A toroidal mains transformer, 60 mm across, 35 mm long and 390 g, has to hang from a side rail inside an instrument. Its only fixing is an M4 thread in its centre, 14 mm deep. A 2 mm rubber pad goes between it and whatever carries it.

Coordinates: x from the case's centreline, y from the rear edge, z from the underside. The transformer's axis runs front to back at x 80, z 35. Transformer, pad and bracket share the room from y 59 to y 104, and the transformer is screwed on from the front.

The rail's inner face is at x 117.5, from z 12 to z 42, with M3 threads at y 48 and 80, z 24 and 36. Screw heads are 2.4 mm high.

The part is also the main earth point. It takes a clinched stud, 4 mm shank, beside the rail at y 52, z 47, and another facing forward at x 64, z 44.

Shipping shock is 10 g. 300 a year.

An angle does it: one leg on the rail, one arm across the front of the transformer. I laser-cut it from 3 mm aluminium 5052-H32 and bend it once, with a 4 mm inside radius. It stays bare, since earth current passes through it.

At 10 g the transformer pulls with 0.39 × 98 = 38 N, 36 mm from the leg's middle plane. The leg is weakest across its two front screw holes, where 31 mm of its 38 mm height remains: 38 × 36 / (31.2 × 3² / 6) = 29 MPa, a small part of what the alloy takes.

The arm's front face is at y 100, so the transformer's rear face comes to y 60. The leg's screw heads clear the transformer by 2.1 mm.

The bracket runs from z 18 to z 56. It rises 14 mm above the rail, so the earth stud's head at z 47 has free space behind it.

The part in FreeCAD (millimetres):

```python
"""Transformer bracket. Origin under the outer corner; the leg lies on the rail, the arm carries the toroid."""

import math

import FreeCAD as App
import Part
from FreeCAD import Vector

WIDTH = 255
HEIGHT = 70
SHEET = 2
WALL_X, MID_Z = WIDTH / 2 - SHEET, HEIGHT / 2
M3_CLEAR = 3.4
M4_CLEAR = 4.5
TOROID_X = 80
BRACKET_T, BRACKET_R, BRACKET_Y, BRACKET_Z = 3, 4, 100, (18, 56)
BRACKET_ARM, BRACKET_LEG = 62, 58
BRACKET_SCREWS = [(y, z) for y in (48, 80) for z in (24, 36)]
EARTH_AT = (52, 47)
STUD_D = 4
ARM_STUD = (64, 44)
RAIL_T = 8
BRACKET_X = WALL_X - RAIL_T

# The bend's inner and outer arcs share one centre, at (-bend, -bend)
bend = BRACKET_R + BRACKET_T
outer_mid = -bend + bend * math.sqrt(0.5)
inner_mid = -bend + BRACKET_R * math.sqrt(0.5)
z0 = BRACKET_Z[0]

arm_outer = Vector(-BRACKET_ARM, 0, z0)
arm_inner = Vector(-BRACKET_ARM, -BRACKET_T, z0)
leg_outer = Vector(0, -BRACKET_LEG, z0)
leg_inner = Vector(-BRACKET_T, -BRACKET_LEG, z0)
outer_start, outer_end = Vector(-bend, 0, z0), Vector(0, -bend, z0)
inner_start, inner_end = Vector(-BRACKET_T, -bend, z0), Vector(-bend, -BRACKET_T, z0)

section = Part.Wire([
    Part.LineSegment(arm_outer, outer_start).toShape(),
    Part.Arc(outer_start, Vector(outer_mid, outer_mid, z0), outer_end).toShape(),
    Part.LineSegment(outer_end, leg_outer).toShape(),
    Part.LineSegment(leg_outer, leg_inner).toShape(),
    Part.LineSegment(leg_inner, inner_start).toShape(),
    Part.Arc(inner_start, Vector(inner_mid, inner_mid, z0), inner_end).toShape(),
    Part.LineSegment(inner_end, arm_inner).toShape(),
    Part.LineSegment(arm_inner, arm_outer).toShape(),
])
bracket = Part.Face(section).extrude(Vector(0, 0, BRACKET_Z[1] - BRACKET_Z[0]))

holes = []
for places, d in ((BRACKET_SCREWS, M3_CLEAR), ([EARTH_AT], STUD_D)):
    for y, z in places:
        start = Vector(-BRACKET_T - 1, y - BRACKET_Y, z)
        holes.append(Part.makeCylinder(d / 2, BRACKET_T + 2, start, Vector(1, 0, 0)))
for (x, z), d in (((TOROID_X, MID_Z), M4_CLEAR), (ARM_STUD, STUD_D)):
    start = Vector(x - BRACKET_X, -BRACKET_T - 1, z)
    holes.append(Part.makeCylinder(d / 2, BRACKET_T + 2, start, Vector(0, 1, 0)))

result = bracket.cut(holes)
Part.show(result)
```
